- Clamps a folding propeller's hub on its driver and forms the nose of a small aircraft.
- Datum: the nut's seating face, on a washer of 14 mm diameter.
- An M6 × 1 stem stands 8.5 mm past that face, threaded all the way.
- The propeller turns at up to 11,000 rpm. A separate pin carries the torque, so the nut only clamps. Low-strength thread lock, fresh each time the nut goes on, keeps it from working loose.
- Crews take the propeller off in the field with a simple hand tool, and nothing may stick out into the airflow.
- It must run true: any mass off the axis shakes the cameras.
- Rain, dust and knocks on landing.
- The yearly need is 300.

Everything here is round about one axis, and balance matters at 11,000 rpm. So the nut is turned from 6061 aluminium bar, which is light, and anodised against weather.

It is 13 mm across, just inside the washer, and 19.5 long. A straight foot of 4 mm runs into an arc and a ball end of 3.5 mm radius at the tip.

The M6 thread is 10.5 mm deep, 2 more than the stem reaches, so the nut seats on the washer before the stem bottoms. A plain bore of 5 mm goes 2 mm deeper as run-out for the tap. Its end is milled flat: a drill's point would run 1.5 mm on and break into the cross hole, which starts only 1.05 mm above.

Spanner flats would stand in the airflow. A 2.5 mm cross hole takes a tommy bar instead, 14.8 mm up in solid metal. The flank slopes there, so each mouth has a 3.5 mm spot face on which the drill starts square. The hole goes right through and keeps the balance.

CAD program (build123d, mm):

```python
"""Spinner nut."""

from build123d import *

HANDS = (1, -1)  # the two mouths of the tommy hole, toward +x and -x
STEM_D = 6
SPINNER_D = 13
SPINNER_LONG = 19.5
ON = (Align.CENTER, Align.CENTER, Align.MIN)
SPINNER_BORE, SPINNER_THREAD, TOMMY_Z, TOMMY_D, SPINNER_TIP, SPINNER_STRAIGHT = 12.5, 10.5, 14.8, 2.5, 3.5, 4
SPOT_D, SPOT_X = 3.5, 3.5  # a spot face at each mouth of the tommy hole, and its floor from the axis


def spinner_line():
    """The bullet's flank: an arc from the straight foot, tangent to the ball at the tip. Gives their meeting point and the arc's radius."""
    r, run = SPINNER_D / 2, SPINNER_LONG - SPINNER_TIP - SPINNER_STRAIGHT
    big = (r * r + run * run - SPINNER_TIP ** 2) / (2 * (r - SPINNER_TIP))
    share = big / (big - SPINNER_TIP)
    return (r - big + (big - r) * share, SPINNER_STRAIGHT + run * share), big


(x, z), big = spinner_line()
with BuildPart() as piece:
    with BuildSketch(Plane.XZ):
        with BuildLine():
            Polyline((0, SPINNER_LONG), (0, SPINNER_BORE), (2.5, SPINNER_BORE), (2.5, SPINNER_THREAD), (STEM_D / 2, SPINNER_THREAD), (STEM_D / 2, 0), (SPINNER_D / 2, 0), (SPINNER_D / 2, SPINNER_STRAIGHT))
            RadiusArc((SPINNER_D / 2, SPINNER_STRAIGHT), (x, z), -big)
            RadiusArc((x, z), (0, SPINNER_LONG), -SPINNER_TIP)
        make_face()
    revolve(axis=Axis.Z)
    with Locations((0, 0, TOMMY_Z)):  # for the tommy bar
        Cylinder(TOMMY_D / 2, SPINNER_D, rotation=(0, 90, 0), mode=Mode.SUBTRACT)
    with Locations(*(Plane((hand * SPOT_X, 0, TOMMY_Z), z_dir=(hand, 0, 0)) for hand in HANDS)):
        Cylinder(SPOT_D / 2, SPINNER_D / 2, align=ON, mode=Mode.SUBTRACT)

result = piece.part
```
